The latch levers of a breaker turn on pins that also tie the mechanism's two side flanges together. One pin design is to serve all three levers.

- The flanges are 2.5 mm thick, with 4.1 mm holes. Their inner faces must stay 43.8 mm apart.
- A lever 3 mm thick sits at the middle of the pin, with a 6.1 mm bore. Tubes with a 6.2 mm bore fill the space on either side.
- The levers turn by up to 17°, greased, for 5,000 operations.
- The most heavily loaded lever presses on the middle of its pin with an estimated 800 N.
- Overall, the pin may be 52.5 mm long once fitted.
- The joint to the flanges must not work loose, and nobody will service it.
- Three per breaker make 30,000 a year.

The pin needs a hard surface where a lever turns under load, and soft ends that can be riveted. Case-hardening steel 16MnCr5 gives both, but the tails need a step of their own. They are masked while the body takes up carbon, yet at 4 mm across they still harden to about 40 HRC in the quench. Induction then anneals them for riveting, and the middle of the body, where the lever turns, stays hard. Zinc protects the pin.

The body is 6 mm across and 43.8 mm long. Its shoulders, 1 mm wide all round, set the distance between the flanges. If the tubes and the riveted ends gave no help, the middle would see 800 × 43.8 / 4 / 21.2 mm³ = 413 MPa, which this steel carries.

The tails are 4 mm across and pass through the flanges. Each takes half the load, 400 / 12.6 mm² = 32 MPa in shear. Riveted over, they form heads 6 mm across and 1.3 mm high, and the whole pin is then 51.4 mm long.

Both tails are extruded from the wire in cold heading, so no material is turned away. The two ends are alike, and the pin can go in either way round.

The part in FreeCAD (millimetres):

```python
"""Frame pin."""

import FreeCAD as App
import Part
from FreeCAD import Vector

SHEET = 2.5
FLANGE_X = 21.9
FRAME_PIN, HEAD_H = (6, 4), 1.3


def stepped(steps, z=0):
    """Diameters stacked along Z from z: (diameter, length)."""
    pieces = []
    for d, length in steps:
        pieces.append(Part.makeCylinder(d / 2, length, Vector(0, 0, z)))
        z += length
    return pieces[0].multiFuse(pieces[1:]).removeSplitter()


body, tail = FRAME_PIN
end = [(1.5 * tail, HEAD_H), (tail, SHEET)]

result = stepped([*end, (body, 2 * FLANGE_X), *end[::-1]], -FLANGE_X - SHEET - HEAD_H)
Part.show(result)
```
